Beside a pallet wrapper a vertical air slide lifts a pair of jaws that hold the film's end, and this part joins jaws, rotary actuator and slide. From the middle of the slide's 60 × 200 mm face, which has M6 threads at ±22 across and ±60 up, the actuator's axis is 114 to the left and 110 up; its 24 mm shaft comes through from behind, its M8 threads lie at ±16 and ±30 about that axis, and it weighs 8 kg. The fixed jaw, 30 wide, is attached in front from 56 to 86 left, starting 85 up, the moving jaw swings 1 mm in front of this part, and the film pulls with 230 N at right angles to it, 462 up; 30 a year.

All the neighbours meet on two parallel faces, so this is a flat plate: S235, 10 mm, laser cut. It steps sideways from a 70 mm wide foot on the slide to a head 140 high behind the jaws.

The moving jaw passes 1 mm in front, which leaves no room for screw heads. The actuator's four M8 screws are therefore countersunk. Its shaft gets a 26 mm hole. The fixed jaw is welded over 115 mm of height, because it is a long lever.

The film's pull bends the plate out of its plane. Level with the shaft, 352 mm below the pull, the moment is 81 N m and 154 mm of width remain beside the hole, which gives about 31 MPa. The foot is loaded more: at the upper slide screws, 402 mm below the pull, the moment is 92 N m, and 70 mm less two 6.6 mm holes leave 57 mm of width, which gives about 98 MPa. S235 yields at 235 MPa, so 10 mm is enough.

Holes are drilled in a jig, and the plate is zinc plated after welding.

The part in FreeCAD (millimetres):

```python
"""Clamp plate. The middle of the slide's face lies at x = 90, y = 10, z = 160; left is -x, up is z, and the jaws are on the side toward -y."""

import FreeCAD as App
import Part
from FreeCAD import Vector

Y = Vector(0, 1, 0)
CLEAR = {4: 4.5, 5: 5.5, 6: 6.6, 8: 9, 10: 11, 12: 13.5, 14: 15.5, 16: 17.5, 20: 22}  # ISO 273, medium
SINK = 2.24  # ISO 10642: head over thread


def grid(us, vs):
    return [(u, v) for u in us for v in vs]


def pair(half):
    return (-half, half)


WALL_T = 10
FILM_H = 500
CLAMP_TRAVEL = FILM_H + 20
JAW_TOP = 880
JAW_PIVOT = (-24, 270)
JAW_FOOT = JAW_TOP - CLAMP_TRAVEL
JAW_SCREWS = grid(pair(16), pair(30))
RISER_X = 90
RISER_Z = 20
RISER_CAP = 40
RISER_SLIDE = 200
RISER_MID = RISER_Z + RISER_CAP + RISER_SLIDE / 2
SLIDE_SCREWS = grid(pair(22), pair(60))


def drill(shape, points, way, d, depth):
    return shape.cut([Part.makeCylinder(d / 2, depth, Vector(*point), way) for point in points])


def countersink(shape, points, way, thread, depth):
    shape = drill(shape, points, way, CLEAR[thread], depth)
    head = SINK * thread / 2
    return shape.cut([Part.makeCone(head, 0, head, Vector(*point), way) for point in points])


def outline(corners):
    points = [Vector(u, 0, v) for u, v in corners]
    return Part.Face(Part.makePolygon(points + points[:1]))


x, z = JAW_PIVOT
plate = outline([(RISER_X - 35, RISER_MID - 80), (RISER_X + 35, RISER_MID - 80), (RISER_X + 35, RISER_MID + 100), (40, JAW_FOOT), (x - 40, JAW_FOOT), (x - 40, z - 50), (RISER_X - 35, RISER_MID + 30)]).extrude(Y * WALL_T)
plate = plate.makeFillet(6, [e for e in plate.Edges if e.BoundBox.YLength > WALL_T / 2])
plate = drill(plate, [(RISER_X + u, 0, RISER_MID + v) for u, v in SLIDE_SCREWS], Y, CLEAR[6], WALL_T)
plate = drill(plate, [(x, 0, z)], Y, 26, WALL_T)
plate = countersink(plate, [(x + u, 0, z + v) for u, v in JAW_SCREWS], Y, 8, WALL_T)

result = plate
Part.show(result)
```
